- Reinforces the mouth of a square steel sleeve in which a crane's track beam slides, and holds the mouth's two grease nipples.
- Sleeve: 70 × 70 mm outside, corner radius 8, wall 4. It is welded to the collar.
- Datum is the sleeve's axis and its mouth. The sleeve has a 4 mm grease hole in its top wall and one in its bottom wall, both 10 mm in from the mouth.
- Nipples: M6 with a 5 mm thread, one from above and one from below.
- Load: the beam presses on the mouth with up to about 32 kN, up or down.
- Another beam slides past, its face 55 mm from the sleeve's axis.
- Outdoors, wet and dirty.
- 400 a year.

A 4 mm wall would spread under 32 kN at its open end, so the collar has to be a closed ring round it. I cut it from 12 mm S355 plate by laser, in one piece with no joint in the ring.

The opening is 70.4 mm square, which lets the sleeve pass with 0.2 mm a side before welding. Outside it is 94 mm square, so the ring is 11.8 mm wide. Its face is 47 mm from the axis and clears the passing beam by 8 mm. The corners are rounded to 16 mm.

The nipples decide the thickness. An M6 thread in the middle of a 12 mm edge keeps 3 mm of steel on either side, and 11.8 mm of depth is ample for a 5 mm thread. One drilling straight through top and bottom makes both holes, in line with the sleeve's own.

The model, in build123d:

```python
"""Sleeve collar, centred on the sleeve's axis, with y up. z points toward the sleeve's mouth, which lies at z = 16."""

from functools import cache
from build123d import *

WELD_GAP = 0.4
BACK = (0, -1, 0)
SLEEVE = 70
SLEEVE_R = 8
SLEEVE_COLLAR = 94
SLEEVE_COLLAR_T = 12


def rod(diameter, start, way, length, mode=Mode.ADD):
    with Locations(toward(start, way)):
        Cylinder(diameter / 2, length, align=(Align.CENTER, Align.CENTER, Align.MIN), mode=mode)


def bore(diameter, start, way, length):
    rod(diameter, start, way, length, Mode.SUBTRACT)


def toward(point, way):
    """A place at the point, with its z axis along the way."""
    return Plane(point, x_dir=(0, 1, 0) if abs(way[0]) > 0.9 else Vector(0, 1, 0).cross(Vector(way)) if way[0] and way[2] else (1, 0, 0) if not way[0] else (0, 0, 1), z_dir=way).location


@cache
def make_sleeve_collar():
    with BuildPart() as collar:
        with BuildSketch():
            RectangleRounded(SLEEVE_COLLAR, SLEEVE_COLLAR, 16)
            RectangleRounded(SLEEVE + WELD_GAP, SLEEVE + WELD_GAP, SLEEVE_R + WELD_GAP / 2, mode=Mode.SUBTRACT)
        extrude(amount=SLEEVE_COLLAR_T)
        bore(6, (0, SLEEVE_COLLAR / 2, SLEEVE_COLLAR_T / 2), BACK, SLEEVE_COLLAR)
    return collar.part


result = make_sleeve_collar()
```
